Holds a fan motor in the middle of a drone's duct, on an arm from the pivot. Origin: fan axis on tilt axis; x inboard, z up, mm.

- Pivot hub and plug carrier, 24 across, enter along x to 51. A three-cornered socket, 12 long, sides 5.25 from its axis, follows at 50.
- T-key, x 80 to 110: tongue 5.95 wide from z −11, foot 9 × 1.8 down to −14.8. Screws from below at x 97 and 107.
- Motor 35 across stands on a disc 44 × 13, top at z −21, fitted from below. Two notches run through its full height: one inboard, 14.7 wide, to 16.9 from the fan axis; one 45° clockwise of outboard seen from above, 15.7 wide, with a round end 7.75 from the axis. The motor goes in from above, leads and 5.5 mm connectors first.
- Three 3.4 mm leads run from socket to tail.
- Vanes, 5 thick, outboard, front and rear.
- Duct throat: radius 114.4 at its lower edge, z −16, widening upward at 3°.
- Spinner above z 13.5 and tail below −27: both 49 across.
- Hard landing 130 N down, torque 0.34 N m.
- 40 a year.

The arm, motor housing and lead ways have to be one piece, because the leads turn a corner inside the wall. No mould or cutter reaches there, so it is powder-printed PA12, painted.

The housing is 49 mm across, in line with spinner and tail, with a 38 mm bore that leaves 1.5 mm round the turning motor. Where the arm joins, the wall holds a flat tunnel, 11.6 × 4 mm, which keeps the leads off the motor. A second way, 13 mm wide, passes the motor's own leads and connectors, and a 1.2 mm lining shields them from the disc's edge. A key below the bore takes the motor's torque from the disc.

Four windows open the motor to the airstream, and their sills scoop air in under it.

The arm is round on top and tapers to a 4 mm edge, to disturb the flow less. Its bore has 0.15 mm of play round the hub.

The part in FreeCAD (millimetres):

```python
"""Pod. Here x points outboard, against the brief's x, so the arm runs along -x.
FAN_X, SLEEVE_X, ROOT_KEY_X, DUCT_SCREW_X, TUBE_END, GRIP_X, PHASE_X and SOCKET_X are distances from the drone's centre plane, which lies 190 inboard of the fan axis."""

import math
import FreeCAD as App
import Part
from FreeCAD import Vector

BOND, PLAY = 0.1, 0.15  # glue line; gap on each side where a sintered piece goes over another
FAN_X = 190
EXIT_Z = -16
THROAT_R, THROAT_Z, THROAT_DRAFT = 116.9, 32, 3
POD_R = 24.5
POD_TOP = 11
POD_FOOT = -27
POD_BORE = 38
CUP_D = 44
CUP_PLAY = 2 * PLAY
PYLON_R, PYLON_TAIL, PYLON_EDGE, PYLON_ROOT = 13.6, -21.5, 4, 120
SCOOP_R, POD_WINDOW_TOP, POD_WINDOWS = 28.5, 6.5, ((15, 60), (105, 40), (215, 40), (285, 60))  # first angle and sweep of each cooling window
TUNNEL_W, TUNNEL_T, TUNNEL_R, KEY_W = 11.6, 4, 22.2, 14.4  # way for the motor leads in the pod's wall, and the key round it
VANE_ANGLES = (-90, 0, 90)
VANE_FOOT = -14
VANE_T = 5
VANE_SEAT = 23.3
MOTOR_Z = -21
WAY_ANGLE, WAY_W, WAY_R, WAY_RING, CHUTE_WALL = -45, 13, 15.6, 2, 1.2  # side way for the motor's own leads and their bullets
SLEEVE_X = 75
SLEEVE_D = 24
SPIGOT_L = 5
KEYWAY_W = 6
ROOT_KEY_X, ROOT_KEY_L, ROOT_KEY_R, ROOT_KEY_PLAY = SLEEVE_X + SPIGOT_L, 30, 11, 0.05  # the duct's key, and the floor of its keyway under the sleeve
ROOT_TONGUE = 2
ROOT_FOOT = (9, 1.8)
DUCT_SCREW_X, DUCT_SCREW_Z = (83, 93), -ROOT_KEY_R - ROOT_TONGUE - ROOT_FOOT[1]
TUBE_END = 112.5
PHASE_L, PHASE_R, PHASE_GAP, POLE_R, SOLDER_CUP, FAN_OUT = 12, 7.5, 0.5, 4, (4.4, 4), 8  # keyed three-pole motor plug, and the room for its leads
GRIP_X = TUBE_END + FAN_OUT
GRIP_T = 3
PHASE_X = GRIP_X + GRIP_T + SOLDER_CUP[1]
SOCKET_X = PHASE_X + PHASE_L + PHASE_GAP

ORIGIN, X_AXIS, Z_AXIS = Vector(0, 0, 0), Vector(1, 0, 0), Vector(0, 0, 1)


def upright(*points):
    """A flat face through points (x, z)."""
    corners = [Vector(x, 0, z) for x, z in points]
    return Part.Face(Part.makePolygon(corners + corners[:1]))


def turned(*points):
    """A solid of revolution about z through points (radius, z)."""
    return upright(*points).revolve(ORIGIN, Z_AXIS, 360)


def throat_r(z):
    return THROAT_R + (z - THROAT_Z) * math.tan(math.radians(THROAT_DRAFT))


def throat_room(inset=BOND):
    """The room inside the throat, less a glue line."""
    return turned((0, EXIT_Z - 0.2), *[(throat_r(z) - inset, z) for z in (EXIT_Z - 0.2, THROAT_Z)], (0, THROAT_Z))


def teardrop(radius, top, foot, edge):
    """A strut's section: round on top, tapering down to a thin edge."""
    centre, reach = top - radius, top - radius - foot
    lean = math.asin(radius / math.hypot(reach, edge / 2)) - math.atan2(edge / 2, reach)
    y, z = radius * math.cos(lean), centre - radius * math.sin(lean)
    crown = Part.Arc(Vector(0, y, z), Vector(0, 0, top), Vector(0, -y, z)).toShape()
    tail = Part.makePolygon([Vector(0, -y, z), Vector(0, -edge / 2, foot), Vector(0, edge / 2, foot), Vector(0, y, z)])
    return Part.Face(Part.Wire([crown] + tail.Edges))


def phase_section(play=0):
    """The three-cornered outline that keys the motor plug."""
    def point(corner, angle, radius):
        c, a = math.radians(corner), math.radians(angle)
        return Vector(0, (PHASE_R - 3) * math.sin(c) + radius * math.sin(a), (PHASE_R - 3) * math.cos(c) + radius * math.cos(a))

    radius = 3 + play
    edges = []
    for a in (0, 120, 240):
        end = point(a, a + 60, radius)
        edges.append(Part.Arc(point(a, a - 60, radius), point(a, a, radius), end).toShape())
        edges.append(Part.LineSegment(end, point(a + 120, a + 60, radius)).toShape())
    return Part.Face(Part.Wire(edges))


def side_way(grow=0):
    """The plan of the way that the motor's leads take past its seat: round toward the axis, and open outward."""
    r = WAY_W / 2 + grow
    end = Part.Arc(Vector(WAY_R, r, 0), Vector(WAY_R - r, 0, 0), Vector(WAY_R, -r, 0)).toShape()
    sides = Part.makePolygon([Vector(WAY_R, -r, 0), Vector(2 * WAY_R, -r, 0), Vector(2 * WAY_R, r, 0), Vector(WAY_R, r, 0)])
    return Part.Face(Part.Wire([end] + sides.Edges)).rotated(ORIGIN, Z_AXIS, WAY_ANGLE)


def root_key_section(play=0):
    """A tongue on a wider foot, upright across the pylon."""
    foot = DUCT_SCREW_Z - play
    step = foot + ROOT_FOOT[1] + 2 * play
    top = step + ROOT_TONGUE
    wide = ROOT_FOOT[0] / 2 + play
    slim = (KEYWAY_W - ROOT_KEY_PLAY) / 2 + play
    points = [(-wide, foot), (wide, foot), (wide, step), (slim, step), (slim, top), (-slim, top), (-slim, step), (-wide, step), (-wide, foot)]
    return Part.Face(Part.makePolygon([Vector(0, y, z) for y, z in points]))


seat, bore, sill = (CUP_D + CUP_PLAY) / 2, POD_BORE / 2, MOTOR_Z + 1.5
back, room, near, far = SOCKET_X + PHASE_L - FAN_X, POLE_R + SOLDER_CUP[0] / 2 + 0.1, TUNNEL_T / 2 - TUNNEL_R, -TUNNEL_T / 2 - TUNNEL_R

pod = teardrop(PYLON_R, PYLON_R, PYLON_TAIL, PYLON_EDGE).extrude(Vector(-PYLON_ROOT, 0, 0))
# the tail runs on under the duct's edge as a ledge
outside = Part.makeCylinder(FAN_X, 2 * PYLON_R - EXIT_Z, Vector(0, 0, EXIT_Z - 0.2)).cut(throat_room())
pod = pod.cut(outside)

body = turned((0, POD_FOOT), (POD_R, POD_FOOT), (SCOOP_R, VANE_FOOT), (POD_R, VANE_FOOT), (POD_R, POD_TOP), (0, POD_TOP))
pod = pod.fuse(body.rotated(ORIGIN, Z_AXIS, 45)).removeSplitter()
hollow = turned((0, POD_FOOT), (seat + 0.5, POD_FOOT), (seat, POD_FOOT + 0.5), (seat, MOTOR_Z), (bore, MOTOR_Z), (bore, POD_TOP), (POD_R + 0.5, POD_TOP), (POD_R + 3.5, POD_TOP + 3), (0, POD_TOP + 3))
pod = pod.cut(hollow.rotated(ORIGIN, Z_AXIS, 45))

for first, arc in POD_WINDOWS:  # the bell turns in the slipstream, and each sill scoops air in under it
    window = upright((bore - 1, sill - 0.6), (SCOOP_R - 1.2, VANE_FOOT), (SCOOP_R - 1.2, POD_WINDOW_TOP), (bore - 1, POD_WINDOW_TOP))
    pod = pod.cut(window.rotated(ORIGIN, Z_AXIS, first).revolve(ORIGIN, Z_AXIS, arc))

# key that takes the motor's torque from the seat
key = Part.makeBox(seat - bore, KEY_W, MOTOR_Z - POD_FOOT - 0.5, Vector(-seat - 0.5, -KEY_W / 2, POD_FOOT + 0.5))
pod = pod.fuse(key).removeSplitter()

# a chute lines the seat's notch, and keeps the leads off its metal
chute = side_way(CHUTE_WALL).translated(Vector(0, 0, POD_FOOT)).extrude(Vector(0, 0, MOTOR_Z - POD_FOOT - 2 * PLAY))
chute = chute.common(Part.makeCylinder(seat + 1, -2 * POD_FOOT, Vector(0, 0, POD_FOOT)))
pod = pod.fuse(chute).removeSplitter()

# the motor goes in and out from above, with its leads and bullets hanging in this way
way = side_way().translated(Vector(0, 0, POD_FOOT)).extrude(Vector(0, 0, -2 * POD_FOOT))
way = way.common(turned((0, POD_FOOT), (POD_R - WAY_RING, POD_FOOT), (POD_R, MOTOR_Z), (POD_R, VANE_FOOT), (POD_R - WAY_RING, VANE_FOOT), (POD_R - WAY_RING, POD_TOP), (0, POD_TOP)))
pod = pod.cut(way)

pod = pod.cut(Part.makeCylinder(SLEEVE_D / 2 + PLAY, PHASE_X, Vector(SOCKET_X - FAN_X, 0, 0), Vector(-1, 0, 0)))
keyway = root_key_section(BOND).translated(Vector(ROOT_KEY_X + ROOT_KEY_L - FAN_X, 0, 0))
pod = pod.cut(keyway.extrude(Vector(-ROOT_KEY_L - 2 * SPIGOT_L, 0, 0)))

for turn in (0, 180):  # the left duct's socket is bonded in upside down, so that each duct fits its own side only
    socket = phase_section(PLAY).rotated(ORIGIN, X_AXIS, turn).translated(Vector(SOCKET_X - FAN_X, 0, 0))
    pod = pod.cut(socket.extrude(Vector(PHASE_L, 0, 0)))

# the leads go down inside the wall, shut off from the bell
tunnel = upright((back, room), (near - 7, room), (near, room - 7), (near, sill + 1), (1 - bore, sill + 1), (1 - bore, POD_FOOT), (-seat, POD_FOOT), (far, sill), (far, -2 * room), (far - room, -room), (back, -room))
pod = pod.cut(tunnel.translated(Vector(0, -TUNNEL_W / 2, 0)).extrude(Vector(0, TUNNEL_W, 0)))

for x in DUCT_SCREW_X:  # the screws' heads pass, and seat on the key
    pod = pod.cut(Part.makeCylinder(3, DUCT_SCREW_Z - PYLON_TAIL, Vector(x - FAN_X, 0, PYLON_TAIL)))

for a in VANE_ANGLES:
    slot = Part.makeBox(3, VANE_T + 2 * PLAY, POD_TOP - VANE_FOOT, Vector(VANE_SEAT - BOND, -VANE_T / 2 - PLAY, VANE_FOOT))
    pod = pod.cut(slot.rotated(ORIGIN, Z_AXIS, a))

result = pod.removeSplitter()
Part.show(result)
```
